This ring is the turning half of a slewing bearing that joins a steered wheel unit to a vehicle. Heights are from the top of the 12 mm main plate below it; 0° lies along the wheel's axle.

- Plate: bore 132, eight M10 tapped holes on 152 from 22.5°, grease supply at radius 82 and 0°.
- Balls: forty of 12 mm on 186, centres at 23, contact at 45°. The outer ring is one piece with no filling hole, and 1.5 mm separates the rings on radius at the race's diameter of 186, shared equally.
- Two seal lips run on 184.5, at 8 and 38.
- A cable bracket lies flat on top, on four M6 screws on 154 from 45°. Its 86 mm grommet hangs 4 mm into the bore.

Loads are 9.8 kN down and 1.7 kN·m from side forces along the axle. Indoors, greased. 400 a year.

The race needs a hard surface on a tough body, so I turn the ring from 42CrMo4, then harden and grind the race. It is a gothic groove of 6.3 mm radius, which gives the balls their 45° contact and leaves its bottom free for a 3 mm grease duct.

A spigot 3 mm deep centres the ring in the plate. The ring is 39 mm high, just past the upper seal lip. Eight M10 heads sink 10.5 mm, so none stands above the bracket's seat. The moment adds at most 4 × 1,700 / (8 × 0.152) = 5.6 kN to one screw.

With a closed outer ring, the balls must enter through this one. A 13 mm radial hole at 90° takes them from the bore, and a plug closes it. Side forces load the race most at 0° and 180°, so the plug sits where the moment adds least. An axial 6 mm pin holds the plug. Its hole is open below, so the pin can be driven out.

CAD program (build123d, mm):

```python
"""Inner ring."""

import math
from collections import namedtuple
from build123d import *

Turned = namedtuple("Turned", "outside inside grooves", defaults=((), ()))
Holes = namedtuple("Holes", "kind d depth at way through head pitch", defaults=("+Z", False, None, None))
WAYS = {"+X": (1, 0, 0), "-X": (-1, 0, 0), "+Y": (0, 1, 0), "-Y": (0, -1, 0), "+Z": (0, 0, 1), "-Z": (0, 0, -1)}
PITCH = {3: 0.5, 4: 0.7, 5: 0.8, 6: 1, 8: 1.25, 10: 1.5}
CLEAR = {3: 3.4, 4: 4.5, 5: 5.5, 6: 6.6, 8: 9, 10: 11}
PILOT_PLAY = 0.05
DOWEL_GRIP = 0.02  # a dowel is pressed into a hole from an undersize reamer, and slides in its H7 mate
MOUTH_BREAK = 0.3


def polar(radius, angle):
    return radius * math.cos(math.radians(angle)), radius * math.sin(math.radians(angle))


def bolt_circle(pcd, count, start, z, centre=(0, 0)):
    spots = [polar(pcd / 2, start + 360 * k / count) for k in range(count)]
    return [(centre[0] + x, centre[1] + y, z) for x, y in spots]


INNER_TOP = 39
INNER_BORE = 124
INNER_PILOT = 132
RACE_D = 186
RACE_Z = 23
RACE_GAP = 1.5
RACE_R, RACE_OFFSET = 6.3, 0.19  # gothic arch
INNER_RING = Turned(
    [(INNER_PILOT - PILOT_PLAY, -3, 0.5), (INNER_PILOT - PILOT_PLAY, 0), (RACE_D - RACE_GAP, 0, 0.8), (RACE_D - RACE_GAP, INNER_TOP, 0.5)],
    [(INNER_BORE, -3, 0.5), (INNER_BORE, INNER_TOP, 0.8)])
INNER_BOLT_HOLES = Holes("drill", CLEAR[10], INNER_TOP, bolt_circle(152, 8, 22.5, INNER_TOP), "+Z", True, (18, 10.5))
BRACKET_PCD = 154
BRACKET_TAPS = Holes("tap", 6, 9, bolt_circle(BRACKET_PCD, 4, 45, INNER_TOP))
FILL_D = 13
PLUG_PIN_R = 78
PLUG_PIN = (6, 28)
FILL_HOLE = Holes("ream", FILL_D, (RACE_D - RACE_GAP - INNER_BORE) / 2 + 0.5, [(0, (RACE_D - RACE_GAP) / 2, RACE_Z)], "+Y", True)
PLUG_PIN_HOLE = Holes("ream", PLUG_PIN[0] - DOWEL_GRIP, INNER_TOP, [(0, PLUG_PIN_R, INNER_TOP)], "+Z", True)  # open below, so that the pin can be driven out
GREASE_R = 82  # from a nipple under the main plate, up the inner ring and out between the balls' two tracks
GREASE_RISER = Holes("drill", 4, RACE_Z + 3, [(GREASE_R, 0, 0)], "-Z")
GREASE_DUCT = Holes("drill", 3, (RACE_D - RACE_GAP) / 2 - GREASE_R, [((RACE_D - RACE_GAP) / 2, 0, RACE_Z)], "+X")
HIGH = (Align.CENTER, Align.CENTER, Align.MAX)


def broken(outline, start, end):
    """An outline with its chamfers cut; start and end are the diameters to which its end faces run."""
    ring = [(start, outline[0][1]), *outline, (end, outline[-1][1])]
    points = []
    for before, corner, after in zip(ring, ring[1:], ring[2:]):
        if len(corner) == 2:
            points.append(corner)
            continue
        for other in (before, after):
            run = math.hypot((other[0] - corner[0]) / 2, other[1] - corner[1])
            points.append(tuple(c + (o - c) * corner[2] / run for c, o in zip(corner[:2], other)))
    return points


def outlines(shape):
    outside = broken(shape.outside, 0, 0)
    inside = broken(shape.inside, shape.outside[0][0], shape.outside[-1][0]) if shape.inside else []
    return outside, inside


def is_inner_groove(shape, groove):
    _, low, high = groove
    wall = lambda line: next((a[0] for a, b in zip(line, line[1:]) if a[1] <= (low + high) / 2 <= b[1]), 0)
    return abs(wall(shape.inside) - groove[0]) < abs(wall(shape.outside) - groove[0])


def radial_face(points):
    return Face(Wire.make_polygon([(d / 2, 0, z) for d, z in points]))


def half_section(shape):
    outside, inside = outlines(shape)
    low, high = outside[0][1], outside[-1][1]
    if not inside:
        inside = [(0, low), (0, high)]
    elif inside[0][1] > low:
        inside = [(0, low), *inside]
    face = radial_face(outside + inside[::-1])
    for groove in shape.grooves:
        floor, start, end = groove
        mouth = floor + (-12 if is_inner_groove(shape, groove) else 12)
        face -= radial_face([(floor, start), (mouth, start), (mouth, end), (floor, end)])
    return face


def race_section(side):
    """The gothic groove of the outer (1) or the inner (-1) ring."""
    arches = [Face(Wire.make_circle(RACE_R, Plane((RACE_D / 2 - side * RACE_OFFSET, 0, RACE_Z + up * RACE_OFFSET), (1, 0, 0), (0, -1, 0)))) for up in (1, -1)]
    return arches[0].intersect(arches[1]).faces()[0]


def mouth(point, way):
    return Location(Plane(point, z_dir=WAYS[way]))


def tap_drill(d, pitch=None):
    return round(d - (pitch or PITCH[d]) + 0.01, 1)


def ream_drill(d):
    return round(d - 0.2, 1)


def drilled_depth(holes):
    """How deep the drill's full diameter goes before the tap or the reamer."""
    if holes.through or holes.kind == "drill":
        return holes.depth
    return holes.depth + (2.5 * PITCH[holes.d] if holes.kind == "tap" else 1)


def drill(*rows):
    for holes in rows:
        with Locations(*(mouth(point, holes.way) for point in holes.at)):
            Cylinder(holes.d / 2, holes.depth, align=HIGH, mode=Mode.SUBTRACT)
            if drilled_depth(holes) > holes.depth:
                Cylinder((tap_drill(holes.d) if holes.kind == "tap" else ream_drill(holes.d)) / 2, drilled_depth(holes), align=HIGH, mode=Mode.SUBTRACT)
            if isinstance(holes.head, tuple):
                Cylinder(holes.head[0] / 2, holes.head[1], align=HIGH, mode=Mode.SUBTRACT)
            elif holes.head:
                Cone(holes.d / 2, holes.head / 2, (holes.head - holes.d) / 2, align=HIGH, mode=Mode.SUBTRACT)


def mouth_d(holes):
    return holes.head[0] if isinstance(holes.head, tuple) else holes.d


def break_mouths(*rows):
    for holes in rows:
        with Locations(*(mouth(point, holes.way) for point in holes.at)):
            Cone(mouth_d(holes) / 2, mouth_d(holes) / 2 + MOUTH_BREAK, MOUTH_BREAK, align=HIGH, mode=Mode.SUBTRACT)


with BuildPart() as ring:
    revolve(half_section(INNER_RING), Axis.Z)
    revolve(race_section(-1), Axis.Z, mode=Mode.SUBTRACT)
    drill(INNER_BOLT_HOLES, BRACKET_TAPS, FILL_HOLE, PLUG_PIN_HOLE, GREASE_RISER, GREASE_DUCT)
    break_mouths(INNER_BOLT_HOLES)

result = ring.part
```
